Cables run through the middle of a robot's shoulder joint, where the motor shaft spins at up to 3,200 rpm. A lining must shield them. It turns with the joint's slow output and also drives the output encoder's ring at the rear.

Datum: the output flange's outer face, with distances to the rear.

- Output flange: a boss with a 30.03 mm bore stands 7 mm out from the datum. A set screw there grips the part.
- Motor shaft: bore 31.5 mm, from 84 to 160 mm.
- Rear bearing: bore 30 mm, 4 mm wide, bonded on just ahead of the encoder ring.
- Encoder ring: bore 30 mm, with its rear face at 166.5 mm.
- Contents: sixteen cores, each 1.5 mm thick, threaded one by one.
- It must draw out to the rear, with bearing and ring on it, while the output flange stays in place.
- 200 a year.

To come out backward through the flange's boss, the tube can have no collar at its output end. It is therefore one plain diameter, 29.98 mm, over its whole length of 173.5 mm. That slides through the boss, takes the bearing and the ring, and keeps about 0.75 mm from the spinning shaft.

A 26 mm bore leaves a wall of 2 mm, stiff enough for the set screw to bear on. Laid in two rows of eight, the cores need a space only some 13 mm wide, so they lie loose and can twist as the joint turns.

The tube carries no joint torque, so 6061 is ample. I start from drawn tube, which saves boring a long hole, and turn it against the tailstock to keep it straight. Both ends are chamfered by 0.3 mm inside and out, so that the cores don't meet a sharp edge and the bearing starts easily.

The model, in FreeCAD:

```python
"""Large cable tube."""

import FreeCAD as App
import Part
from FreeCAD import Vector

lap = 15
out_z, in_z = 27, 43
stack, coil = 25, 6.5
bearing, tube_bearing, tube_bore = (35, 47, 7), (30, 37, 4), 26
brake, encoder_l = (96, 22), 11
RING_T = 2
JOINT_GAP = 1
TUBE_BOSS = (6, 7)

mouth = out_z - 2  # the housing's end at the output
face = mouth + JOINT_GAP  # the next link's port begins here
flange_top = face + lap
hub = stack + 6
hub_end = -in_z - hub
stack_z = hub_end + 2
coil_floor = stack_z - coil - 2
casing_end = coil_floor - bearing[2] - 2.5
brake_end = casing_end - brake[1]
encoder_top = brake_end - 0.5
ring_z = encoder_top - encoder_l - RING_T


def section(points):
    """Half section of a turned piece from (diameter, z)."""
    outline = [Vector(d / 2, 0, z) for d, z in points]
    return Part.Face(Part.makePolygon(outline + outline[:1]))


def turned(points):
    """A piece revolved from its half section."""
    return section(points).revolve(Vector(0, 0, 0), Vector(0, 0, 1), 360)


def sleeve(bore, outside, z0, z1, edge=0.3):
    return [(bore + 2 * edge, z0), (outside - 2 * edge, z0),
            (outside, z0 + edge), (outside, z1 - edge),
            (outside - 2 * edge, z1), (bore + 2 * edge, z1),
            (bore, z1 - edge), (bore, z0 + edge)]


def tube_section():
    """It has no collar, so that it comes out at the rear with its bearing and encoder ring.

    z points toward the output; the output flange's outer face is at flange_top, which is z = 41 in the large joint.
    """
    return sleeve(tube_bore, tube_bearing[0] - 0.02, ring_z, flange_top + TUBE_BOSS[1])


def make_cable_tube():
    return turned(tube_section())


result = make_cable_tube()
Part.show(result)
```
